Please design the piece that takes torque from a gearmotor's shaft to a plastic drive wheel: 5 N m rated, 11.5 N m peak, in both directions.

Measure from the shaft's shoulder, outward. The shaft is 10 mm across and 21 mm long from there, with a 3 × 3 × 16 mm key whose top lies 6.2 mm from the axis. An M4 screw in its end, with a washer 16 mm across, holds the part on. A fixed bearing housing, 36 mm across, ends 1 mm behind the shoulder.

The wheel's web is 3.5 mm thick, from 18 to 21.5 mm. It has a 24 mm centre hole and four 5.5 mm holes on a 41 mm circle for M5 screws, put in from outside. Behind the web, a ring of the wheel leaves a space 55 mm across.

It runs in wet clippings, and dealers take the wheel off for service. Yearly need: 4,800.

A round part with a bore and a flange is bar work, so I turn it from 11SMnPb30, which cuts and taps cleanly, and plate it with zinc against the wet.

The key sets the material. At 11.5 N m it pushes with 11.5 / 0.005 = 2,300 N. On 13 mm of straight flank, 1.2 mm deep, that is about 147 MPa: easy for steel, too much for the wheel's plastic. The broached keyway leaves 0.2 mm over the key.

The hub is 21.5 mm long, half a millimetre longer than the shaft, so the end washer clamps the hub against the shoulder and not the shaft's end. A 24 mm spigot centres the web and ends flush with it.

The flange is 54 mm across, inside the wheel's ring, and 5 mm thick, which gives the M5 threads one diameter of length. Its four screws share the peak torque at 11,500 / (20.5 × 4) = 140 N each.

The model, in FreeCAD:

```python
"""Wheel hub."""

import math
import FreeCAD as App
import Part
from FreeCAD import Vector

HUB_BORE, HUB_D, HUB_L, HUB_FLANGE_D, HUB_FLANGE_T, HUB_PCD = 10, 24, 21.5, 54, 5, 41
KEY = (3, 3, 16)  # DIN 6885 A
WEB_T = 3.5


def circle_of(pcd, count, start=45):
    return [(pcd / 2 * math.cos(a), pcd / 2 * math.sin(a)) for a in (math.radians(start + 360 * k / count) for k in range(count))]


def line(points):
    """Straight edges through (radius, height) corners."""
    return Part.makePolygon([Vector(r, 0, z) for r, z in points]).Edges


HUB_SEAT, KEYWAY_TO = HUB_L - WEB_T, HUB_BORE / 2 + 1.4

bore, boss, flange, back = HUB_BORE / 2, HUB_D / 2, HUB_FLANGE_D / 2, HUB_SEAT - HUB_FLANGE_T

# Half the section, with the corner between boss and flange rounded
r = 0.4
lower = line([(bore, 0.3), (bore + 0.3, 0), (boss - 0.5, 0), (boss, 0.5), (boss, back - r)])
corner = Part.Arc(Vector(boss, 0, back - r),
                  Vector(boss + r - r * math.sqrt(0.5), 0, back - r + r * math.sqrt(0.5)),
                  Vector(boss + r, 0, back)).toShape()
upper = line([(boss + r, back), (flange - 0.5, back), (flange, back + 0.5), (flange, HUB_SEAT - 0.5), (flange - 0.5, HUB_SEAT),
              (boss, HUB_SEAT), (boss, HUB_L - 0.5), (boss - 0.5, HUB_L), (bore, HUB_L), (bore, 0.3)])
section = Part.Face(Part.Wire(lower + [corner] + upper))
hub = section.revolve(Vector(0, 0, 0), Vector(0, 0, 1), 360)

keyway = Part.makeBox(KEYWAY_TO, KEY[0], HUB_L, Vector(0, -KEY[0] / 2, 0))
hub = hub.cut(keyway)
for x, y in circle_of(HUB_PCD, 4):
    hub = hub.cut(Part.makeCylinder(5 / 2, HUB_FLANGE_T, Vector(x, y, back)))  # M5

result = hub.removeSplitter()
Part.show(result)
```
